A vacuum chamber's lid is carried on four parallel arms, two on each side. Raised, they rest 20° past vertical, leaning to the rear. Please design the block that each arm then leans on. One shape should serve all four places, so we need 48 a year.

Take the arm's lower pivot as datum. The arm is 8 mm thick and 17 wide there, with straight edges to nearly 14 from the pivot. The block mounts on a side plate, whose face lies 2.35 outside the arm and which ends 43 behind the pivot. The chamber's flank is 12.7 from that face, and a slide's top edge runs 11.4 below the pivot.

People may heave on the handle with 250 N, 118 from the pivot. Assume that one block takes it all. The place is dry, at 15 to 40 °C, and up to 100 °C when the chamber is baked.

The heave makes 250 x 118 = 29.5 N m, so the arm should bear as far from its pivot as its straight edge allows. The block's face leans 20° to match the arm. A relief of 13 radius round the pivot leaves a land about 4 long, some 12 out, where the force is 29.5/0.012 = 2.5 kN.

At 8 thick, the block overlaps the arm by 5.65 and stays 4.7 clear of the chamber. The land then sees 2500/(4 x 5.65) = 110 MPa, against a yield of 240 for 6061-T6.

A 6 mm dowel 26.5 behind the pivot lies within about 1 of the line of push, so it takes the shear: 2500/28 = 89 MPa. An M4 screw holds the block to the plate. The push lies 5.2 off the plate, so it also tilts the block, with 2500 x 5.2 = 13 N m. In the hole 6 from the block's rear end, the screw then pulls with about 13/0.006 = 2.2 kN, or 250 MPa, against a yield of 450 for A4-70. There are two holes for it, and each place uses one.

It is milled from plate, straight through, so it fits either side.

The model, in build123d:

```python
"""Stop block. Stands behind a link, which leans on it past centre while the lid is raised."""

import math
from build123d import *

CLEAR = {2: 2.4, 3: 3.4, 4: 4.5, 5: 5.5, 6: 6.6, 8: 9}
RAISED_ANGLE = 110  # past centre
LINK_W = 17
STOP_T, STOP_L, STOP_R = 8, 41, 1
STOP_LOW, STOP_HIGH, STOP_TAIL = -8, 11, 4
STOP_RELIEF = 4.5  # round the link's eye, so that the link bears well away from its pivot
STOP_HOLES = ((18, 2), (35, -3))
STOP_DOWEL_AT, STOP_DOWEL_HOLE = (26.5, 2), 6.1  # in the line of the link's push

angle = math.radians(RAISED_ANGLE)
low, high = [((LINK_W / 2 - z * math.cos(angle)) / math.sin(angle), z) for z in (STOP_LOW, STOP_HIGH)]
with BuildPart() as block:
    with BuildSketch() as outline:
        Polygon(low, (STOP_L, STOP_LOW), (STOP_L, STOP_TAIL), high, align=None)
        fillet(outline.vertices(), STOP_R)
        Circle(LINK_W / 2 + STOP_RELIEF, mode=Mode.SUBTRACT)
        with Locations(*STOP_HOLES):
            Circle(CLEAR[4] / 2, mode=Mode.SUBTRACT)
        with Locations(STOP_DOWEL_AT):
            Circle(STOP_DOWEL_HOLE / 2, mode=Mode.SUBTRACT)
    extrude(amount=STOP_T / 2, both=True)

result = block.part
```
